- Job: if a gripper comes down too far over a 200 mm wafer, this part must meet the wafer before the gripper's metal does, and touch only its edge.
- Datum: the pad's axis, 104 mm from the wafer's axis; z = 0 at the metal underside, positive up.
- Seat: flat boss Ø12 at z = 1.5, with a central M2 thread. The screw is countersunk, head Ø4.5, and comes from below.
- The cover round it has a slot 10.6 mm wide.
- Wafer in normal carriage: upper face at z = −1.24, rim 4.0 mm from the pad's axis. Keep at least 0.5 mm clear of it.
- Coming down over a wafer, the gripper stands 2.35 mm off centre: the rim is then 2.5 mm from the axis at two of the four pads, and 4.5 mm at the other two.
- Light, rare touches; vacuum, 15 to 80 °C.
- 240 a year.

In normal carriage the wafer lies under only the inner edge of this pad, from 4.0 mm off its axis outward. A flat face would touch the wafer's surface there. I make it a cone of about 10° that falls away towards the wafer's middle, so that, with the rim there, only the edge meets it. When the gripper comes down, the rim is only 2.5 mm off the axis at two of the pads. The crown's flat reaches 2.7 mm out, so there it touches the outermost 0.2 mm of the wafer, which is still its edge.

The pad is a PEEK disc, Ø10 and 2.4 mm high, which stands 0.9 mm proud of the metal. Its cone drops 0.4 mm from a Ø5.4 crown to the rim. Over the wafer's edge the surface is at z = −0.67 in normal carriage, which leaves 0.56 mm. When the gripper comes down, it is at z = −0.9 at two of the pads and −0.59 at the other two, which still stops the wafer well short of the metal.

The screw head sits 0.2 mm below the crown. Cone and countersink are turned in one chucking; then the seat is faced to height. At Ø10 the pad leaves 0.3 mm a side in the slot, so the cover lifts off over it.

CAD program (FreeCAD, mm):

```python
"""Wear pad. Its cone stops a rising wafer by the edge, short of the metal.

Drawn crown up, with its seat at z = 0; on the gripper it hangs crown down, with its seat at the brief's z = 1.5.
"""

import FreeCAD as App
import Part
from FreeCAD import Vector

SINK_D = 4.5
PEEK_BORE_D = 2.2
PAD_D, PAD_T, PAD_SINK, CROWN_D, CROWN_H = 10, 2.4, 0.2, 5.4, 0.4

pad = Part.makeCylinder(PAD_D / 2, PAD_T - CROWN_H)
crown = Part.makeCone(PAD_D / 2, CROWN_D / 2, CROWN_H, Vector(0, 0, PAD_T - CROWN_H))
pad = pad.fuse(crown).removeSplitter()

# 90 degree countersink: as deep to its tip as its radius
sink_r = SINK_D / 2 + PAD_SINK
bore = Part.makeCylinder(PEEK_BORE_D / 2, PAD_T + 2, Vector(0, 0, -1))
sink = Part.makeCone(0, sink_r, sink_r, Vector(0, 0, PAD_T - sink_r))
pad = pad.cut(bore).cut(sink)

result = pad
Part.show(result)
```
